- Main floor of a robot hung from an overhead rail; it carries the lift and electrics between two bogies.
- Datum: centre of the top face, x along the rail.
- Bogie columns on top: x ±270, 36 mm bore, M5 at ±23 both ways.
- Deck posts: M5 at x ±200 and ±295, y ±216.
- Hoist on top: M5 at x 8 and 62, y ±22. Ropes with 5 mm end studs drop at x 0, y ±96.
- Lift guide below: M4 every 40 mm, x −78 to 202, y 0. Hinged foot: M5 at x −191 and −151, y ±28.
- Two 25 × 25 × 4 mm angles below: M4 at y ±141.
- Battery: M5 at x ±172, y 159 and 189. Electrical units centre on y −166, −100 and −55.
- Power board on top: M3 at x −74 and 46, y −201 and −131.
- Rope fittings on top, all M4: guides at x ±14, y ±99; keepers at x 83, y ±92 and ±112; slack switches at x −42, y ±81 and ±117.
- Lift stops below: M5 at x −76.8, y ±29. Lift sensors through the plate: M8 × 1 at x −67, y −48; M18 at x 225, y 78.
- The lift's flat cable and its plugs pass a 32 × 12 mm slot at x 304, y −47.
- Load: 350 N hung between the bogies, plus 190 N m of roll.
- Room: 880 × 480 mm. Indoors; 120 a year.

Almost everything here is a hole position in one plane, so a flat plate does the job. I laser-cut it from 5 mm 6061-T6 and tap the threaded holes; at 120 a year no tool is needed.

The plate is 720 × 448 mm. That leaves 8 mm from the deck posts' centres to the long edges and stays inside the cover. The corners have a 50 mm radius.

Alone, the plate would sag about 3.5 mm under 350 N on the 540 mm between bogies. With the two angles screwed below, the combined section brings that to about 0.3 mm. A thicker plate would cost more mass for the same stiffness.

Windows between the mountings and under the battery and units remove about 0.8 kg of 4.3 kg. Two slots, 34 × 12 mm, let the rope studs through. The hoist's screws are countersunk from below, so their heads stay out of the folding lift's way.

CAD program (CadQuery, mm):

```python
"""Chassis."""

import math
import cadquery as cq


def pair(half, about=0):
    return [about - half, about + half]


def grid(xs, ys):
    xs, ys = (v if isinstance(v, (list, tuple, range)) else [v] for v in (xs, ys))
    return [(x, y) for x in xs for y in ys]


CLEARANCE = {3: 3.4, 4: 4.5, 5: 5.5, 6: 6.6, 8: 9}  # ISO 273 medium
SUNK_HEAD = {3: 6, 5: 11.2}  # self-tapping, ISO 10642
BEARINGS = {"608": (8, 22, 7), "688": (8, 16, 5), "6001": (12, 28, 8), "6004": (20, 42, 12), "6804": (20, 32, 7), "6805": (25, 37, 7)}
BOGIE_X = 270
COLUMN_SCREW = 23
CHASSIS_L = 720
CHASSIS_W = 448
CHASSIS_T = 5
CHASSIS_WINDOWS = [(148, 72, 96, 76), (-140, 78, 150, 64), (-262, 182, 100, 40), (262, 182, 100, 40), (-320, 85, 44, 56), (-320, -85, 44, 56), (320, 85, 44, 56)]  # x, y, length, width
POST_X = [-295, -200, 200, 295]
POST_Y = 216
ANGLE_Y = 126
ANGLE_GAUGE = 15
ANGLE_X = [-300, -110, 110, 300]
DRUM_D = 70
DRUM_L = 48
ROPE_Y = 96
HOIST_X = DRUM_D / 2
DRUM_Y = 72
DRUM_HUB = 12
KEEPER_L = DRUM_L - DRUM_HUB
KEEPER_SCREWS = (48, 10)
KEEPER_Y = DRUM_Y + DRUM_L - KEEPER_L / 2
FAIRLEAD_Y = ROPE_Y + 3
FAIRLEAD_SCREW = 14
SLACK_X = -42
SLACK_SCREW = 18
WORM_BOX_FEET = (27, 22)
BAY_Y = 166
EAR = 6
BATTERY_Y = 174
BATTERY_L = 364
BATTERY_SCREW = (172, 15)
UNITS = {  # x, y, length, width, height, sockets
    "Computer": (-270, -BAY_Y, 110, 84, 42, [(x, y) for x in (-40, -20, 0, 20, 40) for y in (-24, 24)]),
    "Lift driver": (-143, -BAY_Y, 90, 70, 30, [(x, y) for x in (-33, -11, 11, 33) for y in (-24, 24)]),
    "Travel driver": (115, -BAY_Y, 90, 70, 30, [(x, y) for x in (-33, -11, 11, 33) for y in (-24, 24)]),
    "Safety relay": (245, -BAY_Y, 90, 70, 24, [(x, y) for x in (-30, 30) for y in (-24, 24)]),
    "Contactor": (140, [-100, -55], 44, 40, 40, [(-12, -10), (-12, 10), (12, 0)]),
    "Converter": (-140, -100, 80, 40, 24, [(28, 0)]),
    "Radio stop": (-140, -55, 70, 40, 28, [(24, 0), (-24, 0)])}
POWER_BOARD_X = -14
POWER_BOARD = (130, 80)
BOARD_INSET = 5
STAGES = 5
LINK_L = 360
STOWED_H, STROKE, OVERRUN, FOOT_X = 150, 1500, 10, -179
SPACER_D = 29.5
SPACER_SPAN = 68
SLIDER_X = [FOOT_X + math.sqrt(LINK_L**2 - rise**2) for rise in ((STOWED_H + STROKE + OVERRUN) / STAGES, SPACER_D)]  # at the hard stops
INNER_Y = 60
LUG_R = 14
FOOT_L = 44
FOOT_IN = FOOT_L / 2 - LUG_R  # each foot lies this far inward of its pivot
FOOT_SCREW = (20, 28)
GUIDE_HOLES = range(-140, 141, 40)
GUIDE_X = round(sum(SLIDER_X) / 2) - FOOT_IN
SLIDE_STOP_D = 14
SLIDE_STOP_Y = 29
SLIDE_STOP_X = SLIDER_X[0] - FOOT_IN - (FOOT_L + SLIDE_STOP_D) / 2
LIMIT_AT = (round(SLIDER_X[0]) - FOOT_IN - FOOT_L / 2 + 3, -48)
STOW_SENSOR_AT = (225, 78)
STOW_SENSOR_D = 18
TRUNK_TOP_X = 304
TRUNK_Y = -(INNER_Y + SPACER_SPAN / 2) / 2
TRUNK_SLOT = (32, 12)


def seat_holes(plate):
    """What a scissor seat needs of its plate: guide, stops and hinged foot."""
    return (
        plate
        .pushPoints(grid([GUIDE_X + k for k in GUIDE_HOLES], 0)).hole(4)
        .pushPoints(grid(SLIDE_STOP_X, pair(SLIDE_STOP_Y))).hole(CLEARANCE[5])
        .pushPoints(foot_screws(FOOT_X + FOOT_IN)).hole(5)
    )


def board_holes(size, at):
    return grid(pair(size[0] / 2 - BOARD_INSET, at[0]), pair(size[1] / 2 - BOARD_INSET, at[1]))


def unit_holes(name):
    x, y, length, width, *_ = UNITS[name]
    return sorted({p for _, row in grid(x, y) for p in grid(pair(length / 2 + EAR, x), pair(width / 2 - 20, row))})


def keeper_screws():
    return grid(HOIST_X + KEEPER_SCREWS[0], [k for y in pair(KEEPER_Y) for k in pair(KEEPER_SCREWS[1], y)])


def slack_screws():
    return grid(SLACK_X, [k for y in pair(FAIRLEAD_Y) for k in pair(SLACK_SCREW, y)])


def foot_screws(x):
    return grid(pair(FOOT_SCREW[0], x), pair(FOOT_SCREW[1]))


chassis = (
    cq.Workplane("XY")
    .rect(CHASSIS_L, CHASSIS_W)
    .extrude(-CHASSIS_T)
    .edges("|Z")
    .fillet(50)
    .pushPoints(grid(0, pair(FAIRLEAD_Y)))
    .slot2D(34, 12, 90)
    .cutBlind(-CHASSIS_T)
    .pushPoints([(TRUNK_TOP_X, TRUNK_Y)])
    .slot2D(*TRUNK_SLOT, 90)
    .cutBlind(-CHASSIS_T)
)

under_units = [(x, y - 8, length - 20, 36) for x, y, length, *_ in UNITS.values() if y == -BAY_Y] + [(0, BATTERY_Y + 6, BATTERY_L - 44, 48)]
for x, y, length, width in CHASSIS_WINDOWS + under_units:
    window = cq.Workplane("XY", origin=(x, y, 0)).rect(length, width).extrude(-CHASSIS_T).edges("|Z").fillet(10)
    chassis = chassis.cut(window)

chassis = seat_holes(chassis)
for x in pair(BOGIE_X):
    chassis = (
        chassis
        .pushPoints([(x, 0)]).hole(BEARINGS["6004"][1] - 6)
        .pushPoints(grid(pair(COLUMN_SCREW, x), pair(COLUMN_SCREW))).hole(CLEARANCE[5])
    )

chassis = (
    chassis
    .pushPoints(grid(POST_X, pair(POST_Y)) + grid(pair(BATTERY_SCREW[0]), pair(BATTERY_SCREW[1], BATTERY_Y))).hole(CLEARANCE[5])
    .pushPoints(grid(ANGLE_X, pair(ANGLE_Y + ANGLE_GAUGE))).hole(4)
    .pushPoints([LIMIT_AT]).hole(8)
    .pushPoints([STOW_SENSOR_AT]).hole(STOW_SENSOR_D + 0.5)
    .pushPoints([p for name in UNITS for p in unit_holes(name)] + grid(pair(FAIRLEAD_SCREW), pair(FAIRLEAD_Y))).hole(4)
    .pushPoints(keeper_screws() + slack_screws()).hole(4)
    .pushPoints(board_holes(POWER_BOARD, (POWER_BOARD_X, -BAY_Y))).hole(3)
)

# worm box screws, sunk into the underside
chassis = (
    chassis
    .faces("<Z")
    .workplane(origin=(HOIST_X, 0, 0))
    .pushPoints(grid(pair(WORM_BOX_FEET[0]), pair(WORM_BOX_FEET[1])))
    .cskHole(CLEARANCE[5], SUNK_HEAD[5], 90)
)

result = chassis
```
